A lift-out spray tank has a valve under its floor. Four of these let it stand on the ground without resting on the valve.

- Datum: the flat bottom of the tank's sump, z = 0, on the middle line.
- The tank's floor is 3 mm HDPE. At the four places, x = ±92 and y = ±65, it lies at z = 10 and rises outward at 9.1 degrees. The tank's side walls stand at x = ±117.
- The valve's tip is at z = -48 and should clear hard ground by 10 mm.
- With the tank in the drone, the pumps below reach up to z = -70 and must not be touched.
- Load: full tank, 320 N, which may land on one corner first.
- The joint must not leak, and has to stand crop chemicals.
- 1,200 a year.

The end must lie between z = -58 and -70. I put it at -60: the valve then clears the ground by 12 mm and the pumps by 10.

HDPE is the only sensible choice, because it welds to the tank without a hole or a screw. A length of 32 × 3 mm water pipe does the job. It is sawn square below and at 9.1 degrees above, 70 mm long on its axis plus about 1 mm that melts into the weld, and joined with a hot plate. The mitre lets the whole ring meet the sloping floor, and the foot stands upright.

The ring's section is 273 mm². Even if one foot takes the whole 320 N, that is 1.2 MPa, far below what HDPE bears. The weak spot is the tank's floor. The foot's axis is only 25 mm from the side wall, and a load F so near a held edge bends the floor there with up to F/π = 102 N mm per mm of width. In a 3 mm floor that is 6 × 102 / 3² = 68 MPa, and HDPE yields at about 25. The ring's width and the wall's own give ease this, but not surely enough, so a 3 mm floor may yield when the tank lands on one foot. I therefore ask the tank's designer to make the floor and the lowest 50 mm of the tank's walls 6 mm thick, with the outside unchanged: that leaves 17 MPa at most. On a floor of 234 × 270 mm and the walls round it, the extra 3 mm is about 0.34 litres of HDPE: the tank gets 0.3 kg heavier and holds that much less. The foot meets the same outside, so its length and mitre suit the thicker floor. All four are alike; those on the other side are only turned round. The open lower end lets mud and water fall out.

CAD program (CadQuery, mm):

```python
"""Tank foot. A length of water pipe, mitred to the tank's floor and welded to it with a hot plate; +x points outward. z = 0 is its lower end, on the pipe's axis: the brief's z = -60."""

import math
import cadquery as cq

WELL_HALF, WELL_Z, SUMP_Z, SUMP_HALF = 117, 364, 350, 30  # the tank's floor: flat to 30 from the middle, then rising to the side walls at 117. Heights count from the ground under the drone: the brief's z = 0 is 350 here
TANK_FOOT_D, TANK_FOOT_WALL, TANK_FOOT_Z, TANK_FEET = 32, 3, 290, (184, 130)  # set down, the tank stands on these with its valve 12 clear


def tan(angle):
    return math.tan(math.radians(angle))


SUMP_SLOPE = math.degrees(math.atan2(WELL_Z - SUMP_Z, WELL_HALF - SUMP_HALF))
TANK_FOOT_L = SUMP_Z + (TANK_FEET[0] / 2 - SUMP_HALF) * tan(SUMP_SLOPE) - TANK_FOOT_Z


def make_ring(bore, outside, height):
    return cq.Workplane("XY").circle(outside / 2).circle(bore / 2).extrude(height)


rise = TANK_FOOT_D * tan(SUMP_SLOPE)
mitre = (
    cq.Workplane("XZ")
    .polyline([
        (-TANK_FOOT_D, TANK_FOOT_L - rise),
        (TANK_FOOT_D, TANK_FOOT_L + rise),
        (TANK_FOOT_D, TANK_FOOT_L + 2 * TANK_FOOT_D),
        (-TANK_FOOT_D, TANK_FOOT_L + 2 * TANK_FOOT_D),
    ])
    .close()
    .extrude(TANK_FOOT_D, both=True)
)

foot = make_ring(TANK_FOOT_D - 2 * TANK_FOOT_WALL, TANK_FOOT_D, TANK_FOOT_L + TANK_FOOT_D).cut(mitre)

result = foot
```
